A mobile robot charges through two flat brass contacts at its front. This part holds them apart and carries them on a steel bracket.

- Datum: the bracket's vertical front face, midway between the contacts; x across, z up.
- Contacts: 60 wide and 4.76 thick, level, with their middles at z = ±14. Their straight rear edges lie 5 mm in front of the bracket. Each has two 3.8 mm holes 13 mm in front of the bracket, at x = −20 and 8 in the upper one and at x = 20 and −8 in the lower one.
- Bracket: 3.42 mm steel with 4.5 mm holes at x = ±36, z = 0, reached from behind.
- A sliding bumper comes within 28 mm of the bracket.
- The dock can push the contacts toward the bracket with 1,500 N, in the worst case all on one.
- 48 V battery, 7 A, indoors.
- 300 a year.

The part has to insulate, hold screws and take a push. ABS can do all three, if the push reaches it over a shoulder behind each contact and not through the contacts' screws. It is milled and sawn from planed strip and drilled in a jig; a mould would not pay for 300 simple blocks.

Between the contacts the height is 28 − 4.76 = 23.24 mm, which sets the contacts at their pitch. The length of 90 mm covers the bracket's holes, and the depth of 25 mm leaves 3 mm to the bumper.

All six holes are 2.8 mm pilots, 14 mm deep, for 3.5 mm tapping screws, so no inserts are needed. Holes from above and below would meet if they were in line, since twice 14 exceeds 23.24. The contacts' offset holes keep them 12 mm or more apart, and 8 mm of plastic stays under each tip.

A plain bar leaves the push to the contacts' screws. If one contact takes it all, each of its two screws presses on the plastic with 750 / (3.5 × 11.2) = 19 MPa on average. But the contact pushes the screw 2.4 mm above the plastic and tilts it, so at the hole's mouth the pressure is about 19 × (4 + 6 × 2.4 / 11.2) = 100 MPa, and ABS yields at about 40. A plain bar doesn't hold this push.

So a shoulder stands behind each contact, 5 mm deep, 4.76 mm high and as long as the block, with the bracket's steel at its back. For that the strip is 32.76 mm high, and a step 20 mm deep is milled into its front above and below, which leaves the 23.24 mm between the contacts. With its rear edge set against the shoulder, a contact presses on it with 1,500 / (60 × 4.76) = 5.3 MPa, and the screws only hold it down. The drilling jig stops against the shoulders, since the contacts' holes leave only 0.15 mm round a screw.

The part in build123d (millimetres):

```python
"""Charging block. The insulator between the two contacts. Its back, y = 0, is screwed to the front end bracket, so the dock's push goes into the chassis and passes the bumper by."""

from build123d import *

T48 = 4.76
CONTACT_PITCH = 28
END_SCREW_X = 36
BLOCK, BLOCK_PILOT = (90, 25, CONTACT_PITCH - T48), (2.8, 14)
SHOULDER = 5  # depth of the shoulder behind each contact, from the bracket to the contact's rear edge
CONTACT_SCREW_X = (-20, 8)
CONTACT_SCREW_Y = 13
HANGING = (Align.CENTER, Align.CENTER, Align.MAX)
SIDES = (-1, 1)


def facing(point, way):
    """A place at point whose z looks along way."""
    return Plane(origin=point, z_dir=way).location


def drill(places, d, depth, point=False):
    """Holes in the part that is open, down the z of each place; point leaves the cone of a 118 degree drill."""
    with Locations(*places):
        Cylinder(d / 2, depth, align=HANGING, mode=Mode.SUBTRACT)
        if point:
            with Locations((0, 0, -depth)):
                Cone(0, d / 2, 0.3 * d, align=HANGING, mode=Mode.SUBTRACT)


BLOCK_HOLES = [turn * Pos(x, -CONTACT_SCREW_Y, BLOCK[2] / 2) for turn in (Rot(0, 0, 0), Rot(0, 180, 0)) for x in CONTACT_SCREW_X] + [facing((s * END_SCREW_X, 0, 0), (0, 1, 0)) for s in SIDES]

with BuildPart() as block:
    Box(*BLOCK, align=(Align.CENTER, Align.MAX, Align.CENTER))
    Box(BLOCK[0], SHOULDER, BLOCK[2] + 2 * T48, align=(Align.CENTER, Align.MAX, Align.CENTER))  # the shoulders take the dock's push
    drill(BLOCK_HOLES, *BLOCK_PILOT, point=True)

result = block.part
```
